One light body must join the cylinder, motor and rotary valve of a cryopump's drive, in helium at 26 bar with a factor of two on yield; 400 are made a year. In mm from the rod's axis at the underside, it sits on a register 76 wide and 4 high with M6 screws at x ±36.5, y ±43.5, and guides a 10 mm rod in two 14×11 bushes, one over a 16 mm seal whose retainer takes three M3 screws on 24, one in an M20 cap's 18 mm pilot; a shaft lies along x at height 58, with motor spigot 76 and M6 bolts on 111 at x −47, bearing 47×7 from x 10.5, valve cover stepped 48 and 52 with M5 screws on 72 at x 47. The yoke sweeps 35 round the shaft, and gas leaving the cover's 48 step at x 35 must reach the 60 cylinder, to which an M10 safety valve stays open. An M10 plug closes a hole in the crank room's −y side, at x 0 and height 58.

Every bore must line up, so one block of 6061-T6 carries them all. It weighs about 2.1 kg; steel would weigh 6. The rod bores are turned first, then the sides are milled and the shaft bores cut across.

The crank room is 76 mm wide, 3 mm clear of the yoke. Its thinnest side is 14 mm, with a 10 mm plug hole in 55 mm of length: 2.6 × 38 × 55 / (14 × 45) = 9 MPa, far below yield.

Toward the cover the bores widen from 47 to 48 to 52 mm, so bearing and O-ring slide in untouched. The 52 mm bore leaves a ring 2 mm deep round the cover's nose, which collects the valve's gas. A 6 mm passage takes it down. That passage lands over the cylinder's rim, so a short channel leads it inward.

Ledges keep both bushes out of the crank room. The safety valve has its own 4 mm hole to the cylinder, which the rotary valve cannot shut.

CAD program (build123d, mm):

```python
"""Housing."""

from math import cos, radians, sin
from build123d import *

EDGE, LEAD_IN = 0.5, 1
RING_FIT = 0.01
PITCH = {3: 0.5, 4: 0.7, 5: 0.8, 6: 1, 10: 1, 14: 1.5, 16: 1, 20: 1.5, 34: 1.5}
GLAND_H = 1.5
GLAND_W = 2.7
COLLAR_PCD = 113.5
BOSS_THREAD = 9.5
WARM_D = 134
REGISTER_D = 76
HEAD_A = 50
HOUSING_X = 47
HOUSING_Y = 52
HOUSING_H = 116
AXIS_H = 58
ROOM_D, ROOM_X, SHOULDER_D, BEARING_X = 76, 8, 44, 10.5
NOSE_D, NOSE_X, GALLERY_D, GALLERY_X = 48, 18.5, 52, 29  # the steps let bearing and O-ring pass untouched
SAFETY_H = 20
SAFETY_Y = 24
SAFETY_BORE = 4
RECESS, PASSAGE_D, PASSAGE_X, CHANNEL_W, CHANNEL_X, CHANNEL_H = 4.5, 6, 32.5, 8, 23, 4
ROD_HOLE = 11
ROD_SEAL_D = 16
ROD_SEAL_H = GLAND_W
BUSH_D = 14
BUSH_L = 11
BUSH_H = RECESS + ROD_SEAL_H
RETAINER_PCD = 24
CAP_M = 20
CAP_PILOT = 18
CAP_TAIL = 18
PLUG_M = 10
TIE_PCD = 111
VALVE_BEARING = (35, 47, 7)  # 6807
VALVE_BORE = VALVE_BEARING[1] - RING_FIT / 2  # K6
COVER_PCD = 72
UP, DOWN = Vector(0, 0, 1), Vector(0, 0, -1)
X, Y = Vector(1, 0, 0), Vector(0, 1, 0)
ON_BASE = (Align.CENTER, Align.CENTER, Align.MIN)


def polar(r, angle, z=0):
    return Vector(r * cos(radians(angle)), r * sin(radians(angle)), z)


def circle(pcd, count, start=0, z=0):
    return [polar(pcd / 2, start + 360 * k / count, z) for k in range(count)]


HEAD_BOLTS = [polar(COLLAR_PCD / 2, a) for a in (HEAD_A, 180 - HEAD_A, 180 + HEAD_A, -HEAD_A)]
TIE_BOLTS = circle(TIE_PCD, 4, 45)
COVER_BOLTS = circle(COVER_PCD, 4, 45)
RETAINER_BOLTS = circle(RETAINER_PCD, 3, 60)
SAFETY_AT = Vector(0, HOUSING_Y, SAFETY_H)
TIE_TAPS = [Vector(-HOUSING_X, p.X, AXIS_H + p.Y) for p in TIE_BOLTS]
COVER_TAPS = [Vector(HOUSING_X, p.X, AXIS_H + p.Y) for p in COVER_BOLTS]
HEAD_TAP = 12
TIE_TAP = 19
COVER_TAP = 11
RETAINER_TAP = 7.5
CAP_TAP = 12


def disc(d, z0, z1, mode=Mode.ADD):
    with Locations((0, 0, (z0 + z1) / 2)):
        Cylinder(d / 2, abs(z1 - z0), mode=mode)


def bore(d, z0, z1):
    disc(d, z0, z1, Mode.SUBTRACT)


def holes(places, d, depth, along=UP, mode=Mode.SUBTRACT):
    with Locations(*[Plane(p, z_dir=along) for p in places]):
        Cylinder(d / 2, depth, align=ON_BASE, mode=mode)


def tapped(places, m, depth, along=UP):
    """Blind threads, drilled two pitches deeper."""
    holes(places, m, depth, along)
    holes(places, m - PITCH[m], depth + 2 * PITCH[m], along)


with BuildPart() as p:
    with BuildSketch():
        Circle(WARM_D / 2)
        Rectangle(2 * HOUSING_X, 2 * HOUSING_Y, mode=Mode.INTERSECT)
    extrude(amount=HOUSING_H)
    # Along the rod: register, seal, bush and cap; a ledge keeps each bush out of the crank room
    bore(REGISTER_D, 0, RECESS)
    bore(REGISTER_D + 2 * GLAND_W, 0, GLAND_H)
    bore(ROD_SEAL_D, RECESS, RECESS + ROD_SEAL_H)
    bore(BUSH_D, BUSH_H, BUSH_H + BUSH_L)
    bore(ROD_HOLE, BUSH_H, HOUSING_H)
    bore(CAP_PILOT, HOUSING_H - CAP_TAIL - EDGE, HOUSING_H)
    tapped([UP * HOUSING_H], CAP_M, CAP_TAP, DOWN)
    bore(CAP_M + 2 * GLAND_W, HOUSING_H - GLAND_H, HOUSING_H)
    # Along the shaft: crank room, bearing seat, seal bore and gas gallery
    holes([(ROOM_X, 0, AXIS_H)], ROOM_D, ROOM_X + HOUSING_X, -X)
    for d, x in ((SHOULDER_D, ROOM_X), (VALVE_BORE, BEARING_X), (NOSE_D, NOSE_X), (GALLERY_D, GALLERY_X)):
        holes([(x, 0, AXIS_H)], d, HOUSING_X - x, X)
    holes([(HOUSING_X, 0, AXIS_H)], GALLERY_D + 2 * GLAND_W, GLAND_H, -X)
    for d, end, size in ((ROOM_D, 0, LEAD_IN), (NOSE_D, -1, LEAD_IN), (GALLERY_D, -1, EDGE)):
        mouths = p.edges().filter_by(GeomType.CIRCLE).filter_by(lambda e: abs(2 * e.radius - d) < 0.001)
        chamfer(mouths.sort_by(Axis.X)[end], size)
    # Helium passage from the valve to the cylinder
    holes([X * PASSAGE_X], PASSAGE_D, AXIS_H)
    with BuildSketch(Plane.XY.offset(RECESS)):
        SlotCenterPoint(((PASSAGE_X + CHANNEL_X) / 2, 0), (PASSAGE_X, 0), CHANNEL_W)
    extrude(amount=CHANNEL_H, mode=Mode.SUBTRACT)
    # The safety valve is open to the cylinder, where cold gas is trapped, at every crank angle
    holes([Y * SAFETY_Y], SAFETY_BORE, SAFETY_H)
    holes([SAFETY_AT], SAFETY_BORE, HOUSING_Y - SAFETY_Y + SAFETY_BORE / 2 + EDGE, -Y)
    tapped([SAFETY_AT], PLUG_M, BOSS_THREAD, -Y)
    # Plug and screws
    holes([UP * AXIS_H], PLUG_M, HOUSING_Y, -Y)
    tapped(HEAD_BOLTS, 6, HEAD_TAP)
    tapped([at + UP * RECESS for at in RETAINER_BOLTS], 3, RETAINER_TAP)
    tapped(TIE_TAPS, 6, TIE_TAP, X)
    tapped(COVER_TAPS, 5, COVER_TAP, -X)

result = p.part
```
